Forearm of a 6 kg robot. Datum: elbow axis along x, wrist toward −y, z up.

- Reducer on x = −29: pilot 110 mm, case 146 mm, sixteen M6 on a 131 mm circle. Oil room behind it.
- Elbow motor on x = 38: pilot 95 mm, four M8 on a 115 mm circle.
- Wrist on y = −290, centred on z = 155: pilot 92 mm, four M6 at x ±37, z ±47 from there. Wrist centre at y = −600.
- Drive shafts run along z = 155; rear bearing 37 × 7 mm at y = 8.
- Motor bracket on y = 48. Two belts before it, at y = 22 and 41, are laid on by hand from the side.
- Valve plate on z = 227: M6 at x ±33, y = −84 and −222.
- Conduit clamp, 82 × 58 mm, on x = 36 at y = −150, z = 66.
- Two stop buffers, 24 mm, on y = ±19 at x = −66, z = −95: one M8 right through.
- Zeroing gauge on x = −37 at y = 89.3, z = 32.5: M6.
- Rail for the wrist motors' leads on x = 117.5: M5 at y = −2 and 22, z = 88.
- Clip for the valve's conduit on y = −190.7 at x = 12, z = 66: M5.
- Loads: 920 N m peak at the elbow; 100 N on top.
- Oil mist; 600 a year.

The shafts need a closed tunnel and the elbow needs an oil room, so a one-piece casting saves joints and seals. A356-T6 keeps the moving mass low. At 600 a year it is sand-cast on two cores, then milled from five sides.

The front is a full, rounded tube about 106 mm wide with 7 mm walls. The peak torque is worth 920 / 0.62 = 1,480 N at the wrist centre. At y = −166 that bends the tube with 640 N m, or about 9 MPa, so casting and stiffness set the wall.

Behind the elbow the tube widens into a box for the belts. A window of 31 × 84 mm in its side lets fingers reach them. The bulkhead in front of the belts holds the rear bearing.

A flat pedestal on top takes the valve plate, and a pad underneath the conduit clamp. A block and a 14 mm gusset tie the elbow hub to the tube. Outside faces lean by 1.5° so that the pattern draws.

The model, in CadQuery:

```python
"""Forearm."""

import math
import cadquery as cq

PX = (1, 0, 0)
NX = (-1, 0, 0)
PY = (0, 1, 0)
NY = (0, -1, 0)


def shift(x, y, z=0):
    return cq.Location(cq.Vector(x, y, z))


def spin(angle):
    return cq.Location(cq.Vector(0, 0, 0), cq.Vector(0, 0, 1), angle)


def frame(origin, normal, turn=0):
    """A place whose z points along one of the main directions."""
    x_dir = PY if abs(normal[0]) > 0.9 else PX
    return cq.Location(cq.Plane(cq.Vector(*origin), cq.Vector(*x_dir), cq.Vector(*normal))) * spin(turn)


def position(at):
    return at.toTuple()[0]


def ring(at, pcd, count, start=0):
    return [at * spin(start + 360 * k / count) * shift(pcd / 2, 0) for k in range(count)]


def spots(at, points):
    return [at * shift(x, y) for x, y in points]


def corners(x, y):
    return [(x, y), (-x, y), (-x, -y), (x, -y)]


def polar(radius, angle):
    return radius * math.cos(math.radians(angle)), radius * math.sin(math.radians(angle))


A4_UP = 155
DRAFT, STOCK, LEAD = 1.5, 3, 0.5  # casting draft, machining stock, lead-in chamfer
BOND = 0.03
PITCH = {3: 0.5, 4: 0.7, 5: 0.8, 6: 1, 8: 1.25, 10: 1.5, 12: 1.75, 16: 2, 20: 2.5}
CLEAR = {3: 3.4, 4: 4.5, 5: 5.5, 6: 6.6, 8: 9, 10: 11, 12: 13.5, 20: 22}
RUN_OUT = 3  # pitches of core hole under a blind thread
PLUG_M = 8
PLUG_PITCH = 1
PLUG_THREAD = 10


class ELBOW:
    od, length, pilot, pilot_l, pcd, screws, m = 146, 42, 110, 8, 131, 16, 6


OUT_STAND = 14
OUT_RECESS = 3
MOTOR_TO_CASE = 67


class MID:
    pilot, pcd, m = 95, 115, 8


LINK_FACE = -82
A3_SEAT = LINK_FACE - OUT_RECESS + OUT_STAND + ELBOW.length
CHAMBER_L, CHAMBER_NECK, CHAMBER_BULGE = 41, 24, 10  # oil chamber behind a reducer
HOLDER_ROOM = 30
HOLDER_W = 82
HOLDER_H = 58
HOLDER_SCREWS = [(-31, 19), (31, 19)]
CONDUIT_WAY = (48, 41)
GAUGE_L = 12
GAUGE_GAP = 3
GAUGE_SINK = 20
GAUGE_BOSS = 15
A3_LUG_R = 95
A3_LUG_ANGLE = 20
A3_LUG_END = -52


class A3_BUFFER:
    d, m = 24, 8


ARM_ROWS = [(10, 82, 221, 44, 3.5), (-34, 72, 220, 47, 3.5), (-78, 76, 217, 50, 3.3), (-122, 87, 214, 52, 3), (-166, 95, 212, 53, 2.8),
            (-210, 99, 211, 53, 2.8), (-240, 99, 211, 53, 3.4), (-266, 98, 212, 54, 4.4), (-293, 98, 212, 54, 4.5)]
ARM_ROOM = [(-10, 88, 213, 38, 3.2), (-44, 82, 212, 41, 3.2), (-78, 84, 210, 43, 3.1), (-122, 94, 207, 45, 2.9), (-166, 102, 205, 46, 2.7),
            (-210, 106, 204, 46, 2.6), (-250, 110, 200, 44, 2.2), (-290, 112, 198, 43, 2), (-335, 112, 198, 43, 2)]
ARM_FRONT, ARM_PILOT, ARM_REAR = -290, 92, 48
ARM_HUB_R, GUARD_R, GUARD_WALL, GUARD_X = 76, 101, 10, (-10, 44)
BELT_BOX, BELT_ROOM = (-46, 120, 81, -14), (-33, 107, 66, 8)  # left, right, half height, front
PEDESTAL = (-235, -70, 43, 227)  # front, rear, half width, top
ARM_HOLDER = frame((36, -150, 66), PX)
MOTOR_PAD_R, ARM_HOLES = 71, [(-77, 53), (72, -56), (-59, -59)]  # the holes hold the casting for machining
BRACKET_HALF, BRACKET_END, BUFFER_X = 22, -78, -66
WRIST_SCREWS, WRIST_PIN, DOWEL_D, DOWEL_L = corners(37, 47), (42, 34), 6, 16
WINDOW_AT, WINDOW, WINDOW_COVER, WINDOW_SCREWS = frame((117.5, 25.5, A4_UP), PX), (31, 84), (42, 116, 3), [(0, -50), (0, 50)]  # to lay on and check the rear belts
VALVE_SCREWS = [(x, y) for x in (-33, 33) for y in (-222, -84)]
RAIL_AT = frame((position(WINDOW_AT)[0], 0, 88), PX)
RAIL_SCREWS = [(-2, 0), (22, 0)]
VALVE_CLIP = shift(0, position(ARM_HOLDER)[1] - HOLDER_W / 2, position(ARM_HOLDER)[2]) * spin(DRAFT) * frame((12, 0, 0), NY, 90)
CARRIER_SCREWS = [(-31, 56), (-31, -56), (20, 73), (20, -73), (113, 63), (113, -63)]
CARRIER_PINS = [(-39, 0), (36, 73)]
VALVE_BOLTS = [(0, -120), (0, -200)]
A3_CASE = frame((A3_SEAT, 0, 0), NX)
A3_MOTOR = A3_CASE * shift(0, 0, -MOTOR_TO_CASE) * spin(180)
FLIP = cq.Location(cq.Vector(0, 0, 0), cq.Vector(1, 0, 0), 180)
A3_LUG = polar(A3_LUG_R, A3_LUG_ANGLE)
A3_GAUGE = frame((A3_LUG_END + GAUGE_GAP + GAUGE_L, *A3_LUG), PX)
A3_BUFFERS = [frame((BUFFER_X, s * (BRACKET_HALF - 3), -A3_LUG_R), (0, s, 0)) for s in (1, -1)]
ARM_PLUGS = ring(A3_MOTOR * FLIP, 118, 2, 90)


def case_screws(at, c):
    return ring(at, c.pcd, c.screws, 180 / c.screws)


def motor_screws(at, m):
    return ring(at * FLIP, m.pcd, 4, 45)


def put(shape, places):
    """Copies of a shape at each of the places."""
    return cq.Workplane("XY").newObject([shape.moved(at) for at in places])


def drill(places, d, depth):
    return put(cq.Solid.makeCylinder(d / 2, depth, cq.Vector(0, 0, -depth)), places)


def tap(places, d, depth, blind=True):
    holes = drill(places, d, depth)
    if blind:
        holes = holes.add(drill(places, round(d - PITCH[d], 1), depth + RUN_OUT * PITCH[d]))
    return holes


def skim(places, d, height=2 * STOCK):
    """Faces a pad: takes off what stands over it."""
    return put(cq.Solid.makeCylinder(d / 2, height), places)


def mill(places, length, width, height):
    """Takes off a block that stands on each place."""
    return put(cq.Workplane("XY").box(length, width, height, centered=(True, True, False)).val(), places)


def blend(body, feature, radius, where=lambda point: True):
    """Joins a feature to the body and fillets the seam between them."""
    old = cq.Compound.makeCompound(body.edges().vals() + feature.edges().vals())

    def on_seam(edge):
        point = edge.positionAt(0.5)
        return where(point) and old.distance(cq.Vertex.makeVertex(*point.toTuple())) > 1e-3

    return body.union(feature).edges().filter(on_seam).fillet(radius)


def flanks(places, buffer):
    """Milled seats for the buffers on both sides of a lug."""
    return mill(places, buffer.d + 4, 80, 6)


def oil_holes(places, depth):
    return drill(places, PLUG_M, PLUG_THREAD).add(drill(places, PLUG_M - PLUG_PITCH, depth))


def rounded(width, height, radius):
    return cq.Sketch().rect(width, height).vertices().fillet(radius)


def prism(sketch, at, depth):
    return put(cq.Workplane("XY").placeSketch(sketch).extrude(depth).val(), [at])


def turned(profile, at):
    """Revolves an outline of (radius, height) about a place's z."""
    return put(cq.Workplane("XZ").polyline(profile).close().revolve(360, (0, 0, 0), (0, 1, 0)).val(), [at])


def seat(at, d, depth):
    """A fitting bore with its lead-in."""
    return turned([(0, 0), (d / 2 + LEAD, 0), (d / 2, -LEAD), (d / 2, -depth), (0, -depth)], at)


def boss(at, r, height):
    """A round boss or pocket with draft."""
    return turned([(0, 0), (r, 0), (r - abs(height) * math.tan(math.radians(DRAFT)), height), (0, height)], at)


def drafted(sketch, low, high):
    """Extrudes a sketch on the parting plane both ways, with draft."""
    halves = [cq.Workplane("YZ").placeSketch(sketch).extrude(amount, taper=DRAFT) for amount in (low, high) if amount]
    return halves[0].union(halves[1]) if len(halves) == 2 else halves[0]


def side_rect(y0, y1, z0, z1, radius=4):
    return rounded(abs(y1 - y0), abs(z1 - z0), radius).moved(shift((y0 + y1) / 2, (z0 + z1) / 2))


def side_bar(a, b, width):
    dy, dz = b[0] - a[0], b[1] - a[1]
    bar = cq.Sketch().slot(math.hypot(dy, dz), width, math.degrees(math.atan2(dz, dy)))
    return bar.moved(shift((a[0] + b[0]) / 2, (a[1] + b[1]) / 2))


def section(y, low, high, half, n):
    """A full, rounded outline across the forearm. Both halves lean in from the parting by the draft."""
    mid, edges, lean = (low + high) / 2, [], half * math.tan(math.radians(DRAFT))
    for side in (1, -1):
        turns = [k * math.pi / 400 for k in range(401)]
        rise = [abs(math.sin(t)) ** (2 / n) if 0 < k < 400 else 0 for k, t in enumerate(turns)]
        fine = [cq.Vector(side * half * r, y, mid + (high - mid - lean * r) * math.copysign(abs(math.cos(t)) ** (2 / n), math.cos(t))) for t, r in zip(turns, rise)]
        run = [0]
        for a, b in zip(fine, fine[1:]):
            run.append(run[-1] + (b - a).Length)
        stops = [run[-1] * k / 12 for k in range(1, 12)]
        steps = [(max(i for i, length in enumerate(run) if length <= s), s) for s in stops]
        points = [fine[0], *(fine[i] + (fine[i + 1] - fine[i]) * ((s - run[i]) / (run[i + 1] - run[i])) for i, s in steps), fine[-1]]
        ways = [cq.Vector(way * side * half, 0, -lean).normalized() * (run[-1] / 12) for way in (1, -1)]
        edges.append(cq.Edge.makeSpline(points, tangents=ways, parameters=list(range(13)), scale=False))
    return cq.Wire.assembleEdges(edges)


def oil_chamber(at, c):
    """The cast room between a reducer and its motor."""
    r, wide = c.pilot / 2 - STOCK, c.pilot / 2 + CHAMBER_BULGE
    return turned([(0, STOCK), (r, STOCK), (r - 1, -CHAMBER_NECK), (wide, -CHAMBER_NECK - 8), (wide, -CHAMBER_L), (0, -CHAMBER_L)], at)


def drive_seats(body, case, motor, c, m, pad):
    """Faces, pilots and threads for a reducer and its motor."""
    return (
        body.cut(skim([case], c.od + 10, 45))
        .cut(seat(case, c.pilot, c.pilot_l + 2))
        .cut(tap(case_screws(case, c), c.m, 3 * c.m))
        .cut(skim([motor * FLIP], pad, STOCK + 1))
        .cut(seat(motor * FLIP, m.pilot, MOTOR_TO_CASE - CHAMBER_L))
        .cut(tap(motor_screws(motor, m), m.m, 17))
    )


def gauge_hole(body, at, height):
    return body.cut(skim([at], GAUGE_SINK, height)).cut(tap([at], 6, GAUGE_L + 1, blind=False))


def holder_outline(margin=0):
    return rounded(HOLDER_W + 2 * margin, HOLDER_H + 2 * margin, 8 + margin)


def holder_holes(body, at, wall, blind):
    conduit_way = cq.Workplane("XY").slot2D(*CONDUIT_WAY).extrude(-wall)
    return body.cut(put(conduit_way.val(), [at])).cut(tap(spots(at, HOLDER_SCREWS), 6, 12, blind))


def belt_room_outline():
    left, right, half, _ = BELT_ROOM
    return rounded(right - left, 2 * half, 34).moved(shift((left + right) / 2, 0))


def arm_room():
    room = cq.Workplane(obj=cq.Solid.makeLoft([section(*row) for row in ARM_ROOM]))
    room = room.union(prism(belt_room_outline(), frame((0, BELT_ROOM[3], A4_UP), PY), ARM_REAR + 45 - BELT_ROOM[3]))
    return room.union(cq.Workplane("XZ", origin=(0, 0, A4_UP)).circle(14).extrude(20, both=True))


def carrier_outline():
    left, right, half, _ = BELT_BOX
    lean = math.tan(math.radians(DRAFT))
    points = [(left + 0.5, half - 0.5 + left * lean), (0, half - 0.5), (right - 0.5, half - 0.5 - right * lean)]
    points += [(x, -y) for x, y in reversed(points)]
    return (
        cq.Sketch()
        .polygon([*points, points[0]])
        .vertices("<X")
        .fillet(24)
        .reset()
        .vertices(">X")
        .fillet(10)
    )


def belt_box():
    """The box around the rear belts. Its small corners run out to sharp ones at both sides."""
    left, right, half, front = BELT_BOX
    rear = ARM_REAR + 2 * STOCK
    at = frame((0, (front + rear) / 2, A4_UP), PX)
    outline = cq.Workplane("XY").rect(rear - front, 2 * half).val()
    outline = outline.fillet2D(1, outline.Vertices())
    halves = []
    for x in (left, right):
        end = outline.offset2D(-abs(x) * math.tan(math.radians(DRAFT)), "intersection")[0]
        loft = cq.Solid.makeLoft([outline.moved(at), end.moved(at * shift(0, 0, x))])
        halves.append(cq.Workplane(obj=loft))
    return halves[0].union(halves[1]).intersect(prism(carrier_outline(), frame((0, front - 1, A4_UP), PY), 100))


def arm_body():
    arm = cq.Workplane(obj=cq.Solid.makeLoft([section(*row) for row in ARM_ROWS]))
    arm = blend(arm, belt_box(), 2)

    hub = frame((0, 0, 0), PX)
    arm = (
        arm.union(boss(hub, ARM_HUB_R, A3_SEAT + MOTOR_TO_CASE - STOCK))
        .union(boss(hub, MOTOR_PAD_R + 1, A3_SEAT + MOTOR_TO_CASE + STOCK))
        .union(drafted(side_rect(-36, 36, 56, 92), A3_SEAT + 1, A3_SEAT + MOTOR_TO_CASE - STOCK - 1))
        .union(drafted(side_bar([0.7 * v for v in ARM_HOLES[1]], ARM_HOLES[1], 24), -7, 7))
        .union(boss(hub, ARM_HUB_R, A3_SEAT - STOCK))
    )

    r, slope = GUARD_R - GUARD_WALL, math.tan(math.radians(DRAFT))
    low, high = GUARD_X
    guard = turned([(ARM_HUB_R - 5, -2), (r - 2, -2), (r - 1.5, low), (GUARD_R + low * slope, low), (GUARD_R, 0), (GUARD_R - high * slope, high), (r, high), (r - 1.5, 8), (ARM_HUB_R - 5, 8)], hub)
    sector = cq.Sketch().polygon([(0, 0), (-130, 42), (-130, -130), (15, -130), (15, 0), (0, 0)])
    arm = arm.union(guard.intersect(drafted(sector, -60, 60)))
    arm = arm.union(drafted(side_bar((-ARM_HUB_R - 2, 26), (-GUARD_R + 8, 30), 11), -46, 42))

    gusset = cq.Sketch().polygon([(-60, 20), (-98, 28), (-205, 112), (-40, 112), (-60, 20)])
    for side in (-7, 7):
        arm = blend(arm, drafted(gusset, side, 0), 3, lambda point: point.z > 80 and abs(point.x) > 5)

    y, z = position(ARM_HOLDER)[1:]
    arm = (
        arm.union(drafted(side_rect(-BRACKET_HALF, BRACKET_HALF, -A3_LUG_R - 16, -ARM_HUB_R - 3), BRACKET_END, 8))
        .union(drafted(side_rect(2 - BRACKET_HALF, BRACKET_HALF - 2, -A3_LUG_R, -ARM_HUB_R + 8), A3_SEAT + 1, 7))
        .union(drafted(side_bar((0.7 * A3_LUG[0], 0.7 * A3_LUG[1]), A3_LUG, 2 * GAUGE_BOSS + 2), A3_SEAT + 1, 6))
        .union(boss(frame((0, *A3_LUG), NX), GAUGE_BOSS, -A3_LUG_END - GAUGE_GAP))
        .union(drafted(side_rect(y - HOLDER_W / 2, y + HOLDER_W / 2, z - HOLDER_H / 2, z + HOLDER_H / 2 + 35, 8), 0, position(ARM_HOLDER)[0] + 2))
    )
    pedestal = drafted(side_rect(PEDESTAL[0], PEDESTAL[1], A4_UP, PEDESTAL[3] + STOCK), -PEDESTAL[2], PEDESTAL[2])
    return blend(arm, pedestal, 4)


def arm_casting():
    return arm_body().cut(arm_room()).cut(oil_chamber(A3_CASE, ELBOW))


ARM_NOSE, ARM_TAIL, ARM_TOP = frame((0, ARM_FRONT, A4_UP), NY), frame((0, ARM_REAR, A4_UP), PY), shift(0, 0, PEDESTAL[3])
REAR_BEARING, REAR_BEARING_L, WINDOW_DEPTH = 37, 7, 14

arm = drive_seats(arm_casting(), A3_CASE, A3_MOTOR, ELBOW, MID, 2 * MOTOR_PAD_R + 2)
arm = arm.cut(drill(spots(frame((8, 0, 0), PX), ARM_HOLES), CLEAR[6], 16))
arm = arm.cut(oil_holes(ARM_PLUGS, 29))
arm = gauge_hole(arm, A3_GAUGE, 50)
arm = (
    arm.cut(skim([ARM_NOSE], 200))
    .cut(seat(ARM_NOSE, ARM_PILOT, 6))
    .cut(tap(spots(ARM_NOSE, WRIST_SCREWS), 6, 15))
    .cut(drill(spots(ARM_NOSE, [WRIST_PIN]), DOWEL_D, DOWEL_L / 2 + 1))
)
arm = (
    arm.cut(mill([ARM_TAIL * shift(37, 0)], 190, 180, 10))
    .cut(tap(spots(ARM_TAIL, CARRIER_SCREWS), 5, 12))
    .cut(drill(spots(ARM_TAIL, CARRIER_PINS), DOWEL_D, DOWEL_L / 2 + 1))
)
window_seat = rounded(WINDOW_COVER[0] + 18, WINDOW_COVER[1] + 2, 8)
rail_seat = rounded(82, 36, 8)
arm = (
    arm.cut(prism(window_seat, WINDOW_AT * shift(8, 0), 4))
    .cut(prism(rounded(*WINDOW, 8), WINDOW_AT, -WINDOW_DEPTH))
    .cut(tap(spots(WINDOW_AT, WINDOW_SCREWS), 4, 9))
    .cut(prism(rail_seat, RAIL_AT * shift(17, 0), 4))
    .cut(tap(spots(RAIL_AT, RAIL_SCREWS), 5, 12))
    .cut(tap([VALVE_CLIP], 5, 10))
)
bulkhead = frame((0, BELT_ROOM[3], A4_UP), PY)
arm = arm.cut(seat(bulkhead, REAR_BEARING + BOND, REAR_BEARING_L)).cut(drill([bulkhead], REAR_BEARING - 4, 20))
arm = (
    arm.cut(mill([ARM_TOP * shift(0, (PEDESTAL[0] + PEDESTAL[1]) / 2)], 100, PEDESTAL[1] - PEDESTAL[0] + 4, 10))
    .cut(tap(spots(ARM_TOP, VALVE_SCREWS), 6, 14))
    .cut(drill(spots(ARM_TOP, VALVE_BOLTS), CLEAR[5], 5))
)
arm = arm.cut(prism(holder_outline(1), ARM_HOLDER, HOLDER_ROOM))
arm = holder_holes(arm, ARM_HOLDER, position(ARM_HOLDER)[0] + 10, blind=True)
arm = arm.cut(flanks(A3_BUFFERS, A3_BUFFER))
arm = arm.cut(tap(A3_BUFFERS[:1], A3_BUFFER.m, 2 * BRACKET_HALF - 6, blind=False))

result = arm
```
